We need a skin for the swelling side of a painted chest, 600 a year, the same part for left and right. It stands between two corner posts that face each other at y = 66 and y = 476. Each post has a groove for it, 10 mm deep and 9.6 mm wide.

The posts' outer flank is the line to follow, with the panel's face 6 mm inside it. From the centre line and floor, its corners are x = 516 at z = 760 and 677, x = 550 at z = 562 and 410, then in towards x = 471 at z = 174. They are rounded at 75, 350 and 500 mm. The panel runs from the top board at z = 760 down to about z = 262, where its edge should show two arches and a lobe. It also stiffens the case from front to back. Expect 5 points of moisture swing.

Solid wood would need a blank about 58 mm thick, and its 410 mm of width would move some 3 mm a year in glued grooves. Moulded plywood keeps its size and comes out of the press already curved.

I use nine crossed veneers of 1 mm, glued in a heated form. The tightest bend is at the neck, where the panel's face has a radius of 81 mm. There each veneer strains 0.5 / 81 = 0.6%, which thin veneer takes.

The panel is 429 mm wide, so it enters each groove by 9.5 mm and leaves 0.5 mm at the bottom. Its lowest stretch is straight, which gives the router a flat place to cut the scallop. The arches rise about 38 mm. The scallop stops 5 mm short of each post, so the corners in the grooves stay whole.

CAD program (FreeCAD, mm):

```python
"""Side panel. Moulded plywood: thin veneers, crossed and glued in a heated form.

Here y = 0 is midway between the posts, which is y = 271 in the chest; x and z are the chest's own.
"""

import math

import FreeCAD as App
import Part
from FreeCAD import Vector

CASE_TOP = 760
NECK, BULGE = 516, 550  # half widths
GLIDE_H = 3
FRONT_POST_BACK, REAR_POST_FACE = 66, 476
OUTER = [(NECK, CASE_TOP, 0), (NECK, 677, 75), (BULGE, 562, 350), (BULGE, 410, 500), (471, 174, 475), (510, GLIDE_H, 0)]
END_PLAY = 0.5
VENEERS, VENEER_T = 9, 1  # of a side panel
PANEL_T = VENEERS * VENEER_T
PANEL_SETBACK = 6
PANEL_GROOVE = 10
PANEL_FOOT = 262
SIDE_APRON = [(-200, 0, 0), (-135, 52, 80), (0, -14, 190), (135, 52, 80), (200, 0, 0)]
SIDE_SPAN = REAR_POST_FACE - FRONT_POST_BACK
PANEL_W = SIDE_SPAN + 2 * (PANEL_GROOVE - END_PLAY)


def across(corners, z):
    """Where a straight stretch of a curve lies at height z."""
    (x0, z0, _), (x1, z1, _) = next((a, b) for a, b in zip(corners, corners[1:]) if b[1] <= z <= a[1])
    return x0 + (x1 - x0) * (z - z0) / (z1 - z0)


def outline(corners):
    """The face within the closed line through corners (x, y, radius), rounded at each that has a radius."""
    points = [Vector(x, y, 0) for x, y, _ in corners]
    edges = []
    last = points[0]
    for i in range(1, len(corners)):
        corner, radius = points[i], corners[i][2]
        if not radius:
            edges.append(Part.LineSegment(last, corner).toShape())
            last = corner
            continue
        back = (points[i - 1] - corner).normalize()
        ahead = (points[i + 1] - corner).normalize()
        half = back.getAngle(ahead) / 2
        start = corner + back * (radius / math.tan(half))
        middle = corner + (back + ahead).normalize() * (radius / math.sin(half) - radius)
        end = corner + ahead * (radius / math.tan(half))
        edges.append(Part.LineSegment(last, start).toShape())
        edges.append(Part.Arc(start, middle, end).toShape())
        last = end
    edges.append(Part.LineSegment(last, points[0]).toShape())
    return Part.Face(Part.Wire(edges))


def panel_line(inset):
    """The corners of the side panel's curve, set in from the outer line; its lowest stretch is straight."""
    corners = [*OUTER[:4], (across(OUTER, PANEL_FOOT), PANEL_FOOT, 0)]
    points = [Vector(x, z, 0) for x, z, _ in corners]
    runs = [(b - a).normalize() for a, b in zip(points, points[1:])]
    line = []
    for point, (_, _, radius), before, after in zip(points, corners, [runs[0], *runs], [*runs, runs[-1]]):
        inward = (before + after).cross(Vector(0, 0, 1))
        moved = point + inward * (inset / (1 + before.dot(after)))
        if radius:
            radius += math.copysign(inset, before.cross(after).z)
        line.append((moved.x, moved.y, radius))
    return line


def panel_foot():
    """The plane of the side panel's lowest stretch."""
    high, low = panel_line(PANEL_SETBACK + PANEL_T / 2)[-2:]
    along = Vector(0, 1, 0)
    up = Vector(high[0] - low[0], 0, high[1] - low[1])
    normal = along.cross(up)
    return App.Placement(Vector(low[0], 0, low[1]), App.Rotation(along, up, normal, "ZXY"))


def below(corners):
    """The corners of the waste under a scalloped edge."""
    return [*corners, (corners[-1][0], -PANEL_T, 0), (corners[0][0], -PANEL_T, 0)]


outside = panel_line(PANEL_SETBACK)
inside = panel_line(PANEL_SETBACK + PANEL_T)
panel = outline(outside + inside[::-1]).extrude(Vector(0, 0, PANEL_W))
panel.Placement = App.Placement(Vector(0, PANEL_W / 2, 0), App.Rotation(Vector(1, 0, 0), 90))
waste = outline(below(SIDE_APRON)).extrude(Vector(0, 0, 2 * PANEL_T))
waste.Placement = panel_foot() * App.Placement(Vector(0, 0, -PANEL_T), App.Rotation())

result = panel.cut(waste)
Part.show(result)
```
